Close the back of a field robot and carry its controls. Seen from inside: x right from the middle, y up from the floor, in mm.

The hood ends 252 wide, top at y 398, shoulders R50; the frame's underside is at y 145.5. Hood screws, M4: (±113.9,216), (±113.9,282), (±113.9,348), (±45,385.9). Frame bolts, M5: (±70,158). An 84 square hitch plate, centred at (0,128), comes through.

Controls: isolator, 22 barrel, (70,345); 16 barrels for stop (-78,350), reset (-45,320) and brake release (-40,356); lamp, 12, (-20,322); sockets, 20, (±88,215). All are made for 2 mm panels.

An 80 square fan behind (0,255), M4 on a 71.5 square, draws air in; its cowl has M4 at (±51,255). Antenna brackets: M4 at (-20,360), (4,360), (20,317), (44,317); 6 mm couplers at (-8,360), (32,317).

Rain and mud. 60 a year.

With some forty openings in one flat face, this is a job for the laser: one sheet of 5052-H32, 2 mm thick to suit the controls, tumbled and powder coated against the weather.

The outline repeats the hood's end and runs on down to y 145.5, so it also covers the frame's rear tube. A notch leaves 5 mm beside the hitch plate and 1 mm above it, so hitch loads never enter the panel.

M4 screws get 4.5 mm holes and M5 bolts 5.5 mm. The controls get 0.2 to 0.3 mm over their barrels.

In front of the fan there are nine slots, 5 mm wide at a pitch of 8 mm, instead of one large hole. Their lengths follow a circle, up to 76 mm. Together they open about 2,760 mm², while the 3 mm bars between them keep fingers off the blades and support a filter.

The model, in build123d:

```python
"""Rear panel. z points forward from its outer face, y up."""

import math
from build123d import *

WIDTH = 252
ROOF_Z = 398
HOOD_R = 50
HOOD_T = 2
NOSE_Z0 = 166
NOSE_Z = (NOSE_Z0 + ROOF_Z) / 2
HOOP_W = 20
HOOP_PLAY = 0.1
NOSE_SCREW_X = 117
HOOP_SCREW_PITCH = 66
TOP_SCREW_X = 45
TUBE, FRAME_Z = 25, 145.5
TUBE_Z = FRAME_Z + TUBE / 2
HITCH_W = 84
HITCH_SQUARE = 60
HITCH_Z = TUBE_Z - HITCH_SQUARE / 2
REAR_T, REAR_BOLT_X = 2, 70
STOP_AT, ISOLATOR_AT, RESET_AT, LAMP_AT, SOCKET_AT, FAN_Z = (-78, 350), (70, 345), (-45, 320), (-20, 322), (88, 215), 255  # on the rear panel
RELEASE_AT = (-40, 356)
ISOLATOR_HOLE, BUTTON_HOLE, LAMP_HOLE, SOCKET_HOLE = 22.3, 16.2, 12.2, 20.2
FAN_W = 80
FAN_SCREWS = 71.5
FAN_SLOTS = 9
FAN_SLOT_W = 5
FAN_SLOT_PITCH = 8
COWL_SCREW = 51
SHELF_SCREW = (12, -23)
SHELVES = [(-8, 383), (32, 340)]
ANTENNA_HOLE = 6.5
CLEAR = {3: 3.4, 3.5: 3.8, 4: 4.5, 5: 5.5, 6: 6.6, 8: 9}  # clearance holes


def both_ways(half):
    """A line that is given from the middle outward, with its mirror image before it."""
    return [(-a, b) for a, b in reversed(half)] + list(half)


def corners(a, b):
    return [(a, b), (-a, b), (-a, -b), (a, -b)]


def hood_outline(inset, bottom):
    """The hood's cross-section, less inset, from this height up."""
    with BuildSketch() as outline:
        with Locations((0, bottom)):
            Rectangle(WIDTH - 2 * inset, ROOF_Z - inset - bottom, align=(Align.CENTER, Align.MIN))
        fillet(outline.vertices().group_by(Axis.Y)[-1], HOOD_R - inset)
    return outline.sketch


NOSE_SCREWS = [(x, NOSE_Z + k * HOOP_SCREW_PITCH) for x in (NOSE_SCREW_X, -NOSE_SCREW_X) for k in (-1, 0, 1)]
HOOP_INSET = HOOD_T + HOOP_PLAY + HOOP_W / 2
HOOP_X = WIDTH / 2 - HOOP_INSET
REAR_SCREWS = [(math.copysign(HOOP_X, x), z) for x, z in NOSE_SCREWS] + both_ways([(TOP_SCREW_X, ROOF_Z - HOOP_INSET)])
SHELF_SCREWS = [(x + u, z + v) for x, z in SHELVES for u, v in both_ways([SHELF_SCREW])]
FEEDS = [(x, z + SHELF_SCREW[1]) for x, z in SHELVES]

with BuildPart() as panel:
    with BuildSketch():
        add(hood_outline(0, FRAME_Z))
        with Locations((0, HITCH_Z)):
            Rectangle(HITCH_W + 10, HITCH_W + 2, mode=Mode.SUBTRACT)
        holes = [(REAR_SCREWS + SHELF_SCREWS, CLEAR[4]),
                 ([(x, FAN_Z + z) for x, z in corners(FAN_SCREWS / 2, FAN_SCREWS / 2) + both_ways([(COWL_SCREW, 0)])], CLEAR[4]),
                 (both_ways([(REAR_BOLT_X, TUBE_Z)]), CLEAR[5]), ([ISOLATOR_AT], ISOLATOR_HOLE), ([STOP_AT, RESET_AT, RELEASE_AT], BUTTON_HOLE),
                 (both_ways([SOCKET_AT]), SOCKET_HOLE), ([LAMP_AT], LAMP_HOLE), (FEEDS, ANTENNA_HOLE)]
        for places, diameter in holes:
            with Locations(*places):
                Circle(diameter / 2, mode=Mode.SUBTRACT)
        for k in range(FAN_SLOTS):
            up = (k - (FAN_SLOTS - 1) / 2) * FAN_SLOT_PITCH
            with Locations((0, FAN_Z + up)):
                SlotOverall(round(2 * math.sqrt((FAN_W / 2 - 2) ** 2 - up ** 2)), FAN_SLOT_W, mode=Mode.SUBTRACT)
    extrude(amount=REAR_T)

result = panel.part
```
